At each end of a 4 m hot table, a cross member ties the two long bottom members of the welded frame together.
- The long members are 100 high and 50 wide, with their inner faces 1100 apart. The cross member's top and underside are level with theirs, and its outer face is flush with their ends.
- A floor bearer lies against its inner side, 50 in from the frame's end.
- The posts and feet are on the long members, so the platen's weight doesn't rest on this part. But while the table is being levelled a corner foot may hang clear. Take that foot's 3.2 kN as carried by this member alone, from the opposite long member. The foot's axis is 25 outside the inner face of its own long member.
- Indoor workshop floor, with dust and some wet cleaning.
- 40 a year.

A corner foot that hangs clear sets the load: 3.2 kN at a lever of 1100 + 25 gives 3.6 kN m at the far joint. Tube of 100 x 50 with a 4 wall has a section modulus of about 27,500 mm³, so the stress is 131 MPa, and S235 yields at 235.

The height of 100 matches the long members, so each end can be welded over its full height and the frame's top and underside stay level. The width of 50 fills the place between the frame's end and the floor bearer.

It is S235 tube sawn square to 1100, which welds readily to the rest of the frame and is painted with it. Once both ends are welded the tube is sealed, and the hot air inside would blow through the last of the weld. A 6 mm vent at mid-length lets it out. The vent is in the underside, where dirt and water don't fall in.

CAD program (FreeCAD, mm):

```python
"""Bottom end rail."""

import FreeCAD as App
import Part
from FreeCAD import Vector

WIDTH = 1200
TUBE_H, TUBE_W = 100, 50
TUBE_WALL = 4
TUBE_ROUNDING = 1.5
INNER_W = WIDTH - 2 * TUBE_W
VENT_D = 6


def rounded_bar(length, width, height, radius, z0=0):
    """Solid bar along X with its long edges rounded, standing on z = z0."""
    bar = Part.makeBox(length, width, height, Vector(-length / 2, -width / 2, z0))
    long_edges = [e for e in bar.Edges if e.BoundBox.XLength > length / 2]
    return bar.makeFillet(radius, long_edges)


def tube(length, height, wall=TUBE_WALL, width=TUBE_W):
    """Hollow section along X, standing on z = 0."""
    outer = rounded_bar(length, width, height, TUBE_ROUNDING * wall)
    inner = rounded_bar(length, width - 2 * wall, height - 2 * wall, (TUBE_ROUNDING - 1) * wall, wall)
    return outer.cut(inner)


length = INNER_W

vent = Part.makeCylinder(VENT_D / 2, TUBE_WALL)

result = tube(length, TUBE_H).cut(vent)
Part.show(result)
```
